The weapon of our 200 g combat robot is a drum that spins at 17,000 rpm and throws opponents up. Ten are needed a year.

Measure along the axis from the right-hand wall, in mm. The left wall is at 64, and nothing may sweep beyond radius 20.5. The drum turns on a fixed 6 mm axle with two bearings, 6 x 13 x 5. The right one's inner ring runs against a boss at 1.1 with 0.4 of end play, and the left one's against a shoulder at 49. Its motor has a magnet ring, 23 outside and 8 long, centred at 54.5 round a fixed stator; the air gap is 0.3, and the motor needs cooling air.

The teeth are M6 x 8 button-head screws. One tooth can take 300 N along the drum's circumference. For safety, a 3 mm square pin enters from the right at radius 10.1 and reaches 7.

I print the drum upright and solid in ABS, then bore the magnet ring's seat and both bearing seats in one chucking. A print alone wouldn't keep a 0.3 mm air gap even.

It is 57 mm long and 28 mm across, with a 1.8 mm shell. A central tube holds the bearings and hangs on two 2 mm webs, and the channels beside it let air through the motor. The webs lie in the plane of the teeth and a hit comes across that plane, so short spokes brace the tube at each bearing. At the right end, the 4 mm gap between two spokes takes the safety pin.

Four sockets in two opposite rows balance each other. Their 5.3 mm holes let the M6 screws form a thread, and 9.5 mm posts, flared at the foot, carry the load into the tube. An 8 mm screw ends 0.7 mm short of the tube's bore.

The model, in FreeCAD:

```python
"""Drum. z runs to the left along its axis, from the drum's right end, which stands 1.5 mm from the right-hand wall."""

import math
import FreeCAD as App
import Part
from FreeCAD import Vector

LEAD_IN = 0.3
SIDES = (1, -1)
RIB = 1.2
DRUM_D = 28
DRUM_L = 57
DRUM_TURN = 7
SOCKET_AT, SOCKET_PITCH = 11.2, 17.5
SOCKET_TOP, SOCKET_BOSS, SOCKET_FLARE = 14.8, 10.6, 30
SOCKET_D = 5.3  # an M6 x 8 button head, fitted as a tooth for a fight, forms its own thread here
MOUTH = 0.7  # the chamfer at the motor's end
DRUM_WALL, DRUM_WEB, SOCKET_POST = 1.8, 2, 9.5
FOOT_R, FOOT_L, FOOT_FLARE = 9.5, 5, 20  # from this radius inward each socket's post flares into the tube
TUBE_D, TUBE_END, TUBE_BORE = 14.8, 16.6, 12.2
ROTOR_PLAY, ROTOR_LEDGE = 0.1, 0.6  # the bond line and the stop of the magnet ring
BEARING_D = 13
BEARING_W = 5
BEARING_PRESS = 0.05
TUBE_L = 47.5
ROTOR_D = 23
ROTOR_L = 8
LOCK_NOTCH = 4
AXIS = Vector(0, 0, 1)


def revolved(*points):
    """A solid of revolution about z, from the (radius, z) corners of its profile."""
    corners = [Vector(r, 0, z) for r, z in points]
    return Part.Face(Part.makePolygon(corners + corners[:1])).revolve(Vector(0, 0, 0), AXIS, 360)


def seat(place, inward, d, depth, lead=LEAD_IN):
    """A bore with a lead-in, sunk inward from a place."""
    bore = Part.makeCylinder(d / 2, depth, place, inward)
    return bore.fuse(Part.makeCone(d / 2 + lead, d / 2, lead, place, inward))


outer, inner, ring = DRUM_D / 2, DRUM_D / 2 - DRUM_WALL, (ROTOR_D + ROTOR_PLAY) / 2
ledge, floor, flare = ring - ROTOR_LEDGE, DRUM_L - ROTOR_L, (TUBE_END - TUBE_D) / 2
collar, rise = TUBE_L - BEARING_W - 1, SOCKET_TOP - inner

# Shell, with the magnet ring's seat at its left end
shell = revolved((inner, 0), (outer - 0.4, 0), (outer, 0.4), (outer, DRUM_L), (ring + MOUTH, DRUM_L), (ring, DRUM_L - MOUTH), (ring, floor),
                 (ledge, floor), (ledge, floor - 1), (inner, floor - 1 - (inner - ledge)))

# Tube and webs
tube = revolved((0, 0), (TUBE_END / 2, 0), (TUBE_END / 2, SOCKET_AT), (TUBE_D / 2, SOCKET_AT + flare), (TUBE_D / 2, collar - flare), (TUBE_END / 2, collar),
                (TUBE_END / 2, TUBE_L), (0, TUBE_L))
web_l = DRUM_D - DRUM_WALL
webs = Part.makeBox(DRUM_WEB, web_l, TUBE_L, Vector(-DRUM_WEB / 2, -web_l / 2, 0))
parts = [tube, webs]

# Two pairs of short spokes brace each bearing across the webs; the lock goes in between either pair at the right end
spoke_l = DRUM_D - 2
for z in (0, collar):
    for way in SIDES:
        y = way * (LOCK_NOTCH + RIB) / 2
        spoke = Part.makeBox(spoke_l, RIB, BEARING_W + 1, Vector(-spoke_l / 2, y - RIB / 2, z))
        spoke.rotate(Vector(0, 0, 0), AXIS, -DRUM_TURN)
        parts.append(spoke)

# Two rows of sockets; the second balances the first
bores = []
for way in SIDES:
    inward = Vector(0, -way, 0)
    for k in range(2):
        z = SOCKET_AT + k * SOCKET_PITCH
        top, foot = Vector(0, way * SOCKET_TOP, z), Vector(0, way * FOOT_R, z)
        parts += [
            Part.makeCone(SOCKET_BOSS / 2, SOCKET_BOSS / 2 + rise * math.tan(math.radians(SOCKET_FLARE)), rise, top, inward),
            Part.makeCylinder(SOCKET_POST / 2, SOCKET_TOP, top, inward),
            Part.makeCone(SOCKET_POST / 2, SOCKET_POST / 2 + FOOT_L * math.tan(math.radians(FOOT_FLARE)), FOOT_L, foot, inward),
        ]
        bores.append(seat(top, inward, SOCKET_D, SOCKET_TOP, 0.2))

# Bore, and a bearing's seat at each end of it
bores.append(Part.makeCylinder(TUBE_BORE / 2, DRUM_L + 2, Vector(0, 0, -1)))
bores.append(seat(Vector(0, 0, 0), AXIS, BEARING_D - BEARING_PRESS, BEARING_W))
bores.append(seat(Vector(0, 0, TUBE_L), Vector(0, 0, -1), BEARING_D - BEARING_PRESS, BEARING_W))

drum = shell.multiFuse(parts).removeSplitter()
for bore in bores:
    drum = drum.cut(bore)

result = drum.removeSplitter()
Part.show(result)
```
